This wall parts the hot amplifier bay (right) from the supply bay (left) in a 450 mm deep case; we need 300 a year. Datum: y from the case's rear, z from its underside, x leftwards from the wall's left face.

- Floor top z 8, M3 from below at x 8.5, y 45, 165, 285, 405. Its upturned front rim is at y 430, top z 16.5.
- Rear panel, inner face y 1.5, M4; front wall, inner face y 448.5, M3. Both at x 12, z 100.5 and 131.5.
- Deck on the left, with its own threads: M3 at y 130, 250, 370, z 88.5. Duct on the right, likewise: y 30 and 80, z 120.
- Lid switch on the left face, M3 from the left: y 412.9, z 127.8 and y 435.1, z 138.
- Nine cables in seven grommets (20 mm hole, 1.5 mm groove): z 124, y 140, 172, 236, 279, 310, 345, 375.
- Air: 25 cm² within y 5 to 95, 15 cm² within y 410 to 445.
- Lid underside z 147.5.

Everything here is a hole or a right angle, so it is one sheet of 1.5 mm steel, punched, folded and zinc-plated. That thickness also suits the grommets.

A foot 16 mm wide turns left onto the floor, and a tab 21 mm wide turns left at each end. The foot, the front tab and the switch holes have drawn collars tapped M3. The rear tab has holes for pressed-in M4 nuts. Deck and duct bring their own threads, so they get plain 3.4 mm holes.

The top edge is at z 144, 3.5 mm under the lid. The foot stops at y 424, and beyond it the sheet starts at z 18, so it passes over the floor's rim.

Two windows carry the air: 50 x 60 mm (30 cm²) beside the duct, and 28 x 68 mm (19 cm²) at the front.

CAD program (FreeCAD, mm):

```python
"""Partition. y and z are the brief's, but x runs to the right from the case's middle: the wall's left face is at x = 58."""

import math

import FreeCAD as App
import Part
from FreeCAD import Vector

RIGHT, FRONT, UP = Vector(1, 0, 0), Vector(0, 1, 0), Vector(0, 0, 1)
LEFT, REAR, DOWN = -RIGHT, -FRONT, -UP

T = 1.5
BEND, LIP, INSET = 2 * T, 16, 10  # from a corner to the end of its bend, its flange and its screws
COLLAR = 1.3  # a collar gives 2.8 of M3 thread, more than a nut: the screw breaks first
CLEAR = {3: 3.4, 4: 4.5, 5: 5.5}
CLINCH_D = 5.4
HEIGHT = 149
DEPTH = 450
FLOOR_Z, FLOOR_L, FLOOR_RIM = 8, 410, 10
DECK_Z = 98.5
DECK_Y = 250
WALL_X, WALL_TOP, WALL_TAB_Z, WALL_TAB = 58, 144, 116, (46, 21)  # partition
AIR_WINDOWS = [((68, 52), (50, 60)), ((425, 56), (28, 68))]
DUCT_TOP = 130
DUCT_SCREW_YS = (30, 80)
GROMMET_YS, GROMMET_Z, GROMMET_HOLE = (140, 172, 236, 279, 310, 345, 375), 124, 20
WALL_SCREW_X = 46
SWITCH_HOLES = (22.2, -10.3)
ROLLER_TOP = 14.6
COVER_SWITCH = Vector(WALL_X, 424, HEIGHT - T - ROLLER_TOP)
GROMMETS = [Vector(WALL_X, y, GROMMET_Z) for y in GROMMET_YS]
FLOOR_SPOTS = [(y, FLOOR_Z - T + INSET) for y in (45, 165, 285, 405)]
DECK_SPOTS = [(DECK_Y + dy, DECK_Z - INSET) for dy in (-120, 0, 120)]
WALL_REAR_SCREWS = [Vector(WALL_SCREW_X, 0, WALL_TAB_Z + k * 31 / 2) for k in (-1, 1)]
WALL_FRONT_SCREWS = [point + FRONT * DEPTH for point in WALL_REAR_SCREWS]
WALL_FOOT_SCREWS = [Vector(WALL_X + T - INSET, y, FLOOR_Z - T) for y, _ in FLOOR_SPOTS]
DECK_SCREWS = [Vector(WALL_X + T, y, z) for y, z in DECK_SPOTS]
DUCT_SCREWS = [Vector(WALL_X, y, DUCT_TOP - INSET) for y in DUCT_SCREW_YS]
SWITCH_SCREWS = [COVER_SWITCH + REAR * (k * SWITCH_HOLES[0] / 2) + UP * (k * SWITCH_HOLES[1] / 2) + LEFT * T
                 for k in (-1, 1)]
CLINCH_NUTS = [point + FRONT * (2 * T) for point in WALL_REAR_SCREWS]


def flange(corner, web, way, length, leg=LIP, t=T):
    """A right-angle bend and its leg. From the middle of the outer corner the sheet lies along web, the leg along way."""
    axis = web.cross(way)
    start = corner - axis * (length / 2)

    def at(u, v):
        return start + web * u + way * v

    outer = 2 * t - 2 * t * math.sqrt(0.5)
    inner = 2 * t - t * math.sqrt(0.5)
    section = Part.Wire([
        Part.Arc(at(2 * t, 0), at(outer, outer), at(0, 2 * t)).toShape(),
        Part.makePolygon([at(0, 2 * t), at(0, leg), at(t, leg), at(t, 2 * t)]).Edges[0],
        Part.LineSegment(at(0, leg), at(t, leg)).toShape(),
        Part.LineSegment(at(t, leg), at(t, 2 * t)).toShape(),
        Part.Arc(at(t, 2 * t), at(inner, inner), at(2 * t, t)).toShape(),
        Part.LineSegment(at(2 * t, t), at(2 * t, 0)).toShape(),
    ])
    return Part.Face(section).extrude(axis * length)


def holes(points, out, d, depth=T):
    """Cylinders to cut, from each point inwards, against out."""
    return [Part.makeCylinder(d / 2, depth, point, -out) for point in points]


def collars(screws, out):
    """Drawn collars, tapped M3, and their holes, for screws with the sheet one thickness under their heads."""
    drawn = [Part.makeCylinder((3 + T) / 2, COLLAR, point - out * (2 * T), -out) for point in screws]
    return drawn, holes([point - out * T for point in screws], out, 3, T + COLLAR)


foot = FLOOR_L - 4 * BEND
width = DEPTH - 2 * (T + BEND)
web_h = WALL_TOP - FLOOR_Z - FLOOR_RIM
foot_h = WALL_TOP - FLOOR_Z - BEND

wall = Part.makeBox(T, width, web_h, Vector(WALL_X, (DEPTH - width) / 2, WALL_TOP - web_h))
added = [
    Part.makeBox(T, foot, foot_h, Vector(WALL_X, (DEPTH - foot) / 2, WALL_TOP - foot_h)),
    flange(Vector(WALL_X + T, DEPTH / 2, FLOOR_Z), UP, LEFT, foot),
    flange(Vector(WALL_X + T, T, WALL_TAB_Z), FRONT, LEFT, *WALL_TAB),
    flange(Vector(WALL_X + T, DEPTH - T, WALL_TAB_Z), REAR, LEFT, *WALL_TAB),
]

cuts = [Part.makeBox(T, dy, dz, Vector(WALL_X, y - dy / 2, z - dz / 2)) for (y, z), (dy, dz) in AIR_WINDOWS]
cuts += holes(GROMMETS, LEFT, GROMMET_HOLE)
cuts += holes(DECK_SCREWS, RIGHT, CLEAR[3]) + holes(DUCT_SCREWS, LEFT, CLEAR[3])
cuts += holes(CLINCH_NUTS, FRONT, CLINCH_D)

for screws, out in ((WALL_FOOT_SCREWS, DOWN), (WALL_FRONT_SCREWS, FRONT), (SWITCH_SCREWS, LEFT)):
    drawn, tapped = collars(screws, out)
    added += drawn
    cuts += tapped

wall = wall.multiFuse(added).removeSplitter()
wall = wall.cut(cuts).removeSplitter()

result = wall
Part.show(result)
```
